- A fold-down flap that carries a keyboard: upright and closed when not in use, level when open. Datum: middle of its lower front edge.
- Opening in the door: 529 mm wide, from 5 mm below the datum to 199 mm above.
- Swings 90° about an axis 11 mm behind the face and 11 mm above the lower edge. Pivot plates, 3 mm thick, go on both ends, between blocks 523 mm apart. Their holes and slots, 6.1 mm wide, run on 6 mm pins that stand 3.3 mm out of the blocks.
- Keyboard: 400 × 124 mm, 14 mm high, stuck to the inner face, centred 88 mm up.
- A magnetic catch, 14 mm across, pulls with 40 N on the inner face, 230 mm to one side and 150 mm up.
- At least 25 mm of finger room above the closed flap.
- Load when open: resting hands, about 30 N.
- 12 a year.

The catch needs something magnetic to hold, so the flap is steel, and no striker plate has to be added. A flat 2 mm sheet would flex under the hands. I fold all four edges back by 22 mm, which makes a shallow tray and also hides the 14 mm keyboard from the side. The flap is 516 mm wide: with both pivot plates it measures 522 mm, which leaves 1 mm between the blocks. The pivot pins' tips are only 523 - 2 × 3.3 = 516.4 mm apart, so the flap has 0.4 mm of play. Two folds can easily make it 0.5 mm too wide, and then it would jam between the pins, so I tolerance its width at 516 +0/−1 mm. At 171 mm high it leaves 28 mm for the fingers. The flanges stop 4 mm short of each corner, so the four folds don't collide and no corner has to be welded. It is DC01, laser-cut and folded, and is powder-coated once the pivot plates are on. Their holes and slots are masked for this: they are only 0.1 mm wider than the pins, and the coating would fill that.

The model, in OpenSCAD:

```openscad
// Flap.

$fn = 96;

SHEET = 2;  // thickness of the sheet
FLAP_SIZE = [516, 171, 22];
eps = 0.01;

// Outline standing on y = 0, its two lower corners rounded.
module rounded(width, depth, r) {
    hull() {
        for (side = [-1, 1])
            translate([side * (width / 2 - r), r]) circle(r);
        translate([-width / 2, r]) square([width, depth - r]);
    }
}

// Section of a bent sheet: a web on y = 0 with a flange at each end. The bends' outside radius is two thicknesses.
module folded(width, depth, t = SHEET) {
    difference() {
        rounded(width, depth, 2 * t);
        translate([0, t]) rounded(width - 2 * t, depth - t + eps, t);
    }
}

// A panel with four flanges, its face on y = 0, standing on z = 0.
module tray(width, height, depth) {
    bend = 2 * SHEET;

    // side flanges
    translate([0, 0, bend])
        linear_extrude(height - 2 * bend)
            folded(width, depth);

    // top and bottom flanges
    translate([bend - width / 2, 0, height / 2])
        rotate([0, 90, 0])
            linear_extrude(width - 2 * bend)
                folded(height, depth);
}

tray(FLAP_SIZE[0], FLAP_SIZE[1], FLAP_SIZE[2]);
```
